The rear bearing of a servo motor needs a seat that stays true in a die-cast aluminium shield. The bearing is a 6307, 80 outside and 21 wide, and must be able to slide along the axis as the housing grows.

Measure from the front end of the shield's bore. The bore is 85 and runs 27.5 deep, to a lip with an 82 opening. The boss round it has a wall of about 4. From the front, a brake body closes the bore; its pilot, 79.92 in diameter and 2 long, has to be centred by your part. A wave spring fills the next 3 mm, and the bearing lies from 5 to 26.

The bearing's load is about 500 N across. The shield runs between 0 and 105 °C. Quantity: 5,000 a year.

Aluminium outgrows steel by 85 x 9.5e-6 x 85 = 0.07 mm between 20 and 105 °C. A bearing set straight into the shield would then rattle. A steel sleeve keeps the bearing's clearance steady and moves the problem to a joint that can be pressed tight.

The outside is 85.1, so it goes in with 0.1 mm of interference and keeps 0.03 when hot. The bore in place is 80.02, which lets the bearing slide and centres the brake's pilot with 0.1 mm of play. The sleeve can't be turned to that size beforehand: it takes up about a third of the 0.1, and a bore of 80.02 would close to 79.99 and grip the bearing. So the model shows the sleeve as turned, with a bore of 79.8. Bore it to 80.02 once the sleeve is in the shield.

The length of 27.5 fills the space between lip and brake body, so the sleeve can't wander. The wall is 2.65 mm as turned, and 2.5 after the last cut.

C45 tube wastes little metal. Outside and first bore are turned in one chucking, which keeps the wall even; the last cut, in the shield, sets the bearing's seat true. Chamfers of 0.5 lead in sleeve, pilot and bearing; the last cut leaves 0.4 of those in the bore.

The model, in build123d:

```python
"""Bearing sleeve. The floating bearing slides in it, and its mouth centres the brake, which shuts it in against the shield's lip.

It is drawn as turned, before pressing; its bore is finished in the shield.
"""

from build123d import *

REAR_OD = 80
SLEEVE_D = 85
SLEEVE_L = 27.5
SLEEVE_FIT = 0.1
SEAT_H7 = 0.02
BORE_STOCK = 0.22  # left in the bore for the last cut, once the sleeve is in the shield


def annulus(outer, inner, z=0):
    with BuildSketch(Plane.XY.offset(z)) as sketch:
        Circle(outer / 2)
        Circle(inner / 2, mode=Mode.SUBTRACT)
    return sketch.sketch


with BuildPart() as sleeve:
    extrude(annulus(SLEEVE_D + SLEEVE_FIT, REAR_OD + SEAT_H7 - BORE_STOCK), SLEEVE_L)
    chamfer(sleeve.edges().filter_by(GeomType.CIRCLE), 0.5)

result = sleeve.part
```
